- Fills the gap between a lid hinge and the steel stay behind it, so that a centrifuge's lid can be set fore and aft.
- The gap varies from 0.5 to 2.5 mm between machines and is to be filled in steps of 0.5 mm.
- Datum: the line through the hinge's two M5 screws, which stand 18.5 mm apart and cross the gap.
- The hinge's plate is 38 mm wide and ends 9 mm below that line. The stay's top edge lies 9.5 mm above it, its lower edge 50.5 mm below it, and its outer end 6.5 mm past the outer screw.
- The shell's sheet covers the hinge from outside, down to 12.5 mm below the line. Hands reach the gap only from below.
- The fitter adds or removes pieces with the screws loosened but still in.
- Load: the screws' clamping force, for the machine's life.
- A machine takes about six, three at each hinge: 18,000 a year.

One thickness of 0.5 mm covers the whole range with one to five pieces, so the fitter needs no assortment. They are laser-cut from 304 stainless and tumbled, because a burr would hold the stack apart. A plastic shim would creep under the screws and let them loosen.

The two slots are open at the top, so a shim slides up from below while both screws stay in place. They are 6.6 mm wide, easy to find over M5 screws. Their round ends are centred on the screws' line.

The shim is 38 mm wide like the hinge's plate. The stay backs it over all but the outermost 3.25 mm. It reaches 8 mm above the screws, just short of the stay's top edge. Below them it is 18 mm long: that is 5.5 mm past the shell's sheet, so a finger can push it up. The stay lies flat behind it there, so to draw it out, narrow pliers grip the 3.25 mm that stand past the stay's outer end.

The part in CadQuery (millimetres):

```python
"""Hinge shim. It slides up over the hinge's screws."""

import cadquery as cq

SIDES = (-1, 1)
CLEAR = {3: 3.4, 4: 4.5, 5: 5.5, 6: 6.6}


def mirrored(points):
    return [(s * x, y) for x, y in points for s in SIDES]


HINGE_W = 38
LEAF_PITCH = 18.5
SHIM_T = 0.5
SHIM_H = 26

slots = (
    cq.Workplane("XY")
    .pushPoints(mirrored([(LEAF_PITCH / 2, 5)]))
    .slot2D(10 + CLEAR[6], CLEAR[6], 90)
    .extrude(SHIM_T)
)

result = (
    cq.Workplane("XY", origin=(0, 8 - SHIM_H / 2, 0))
    .rect(HINGE_W, SHIM_H)
    .extrude(SHIM_T)
    .edges("|Z")
    .fillet(2)
    .cut(slots)
)
```
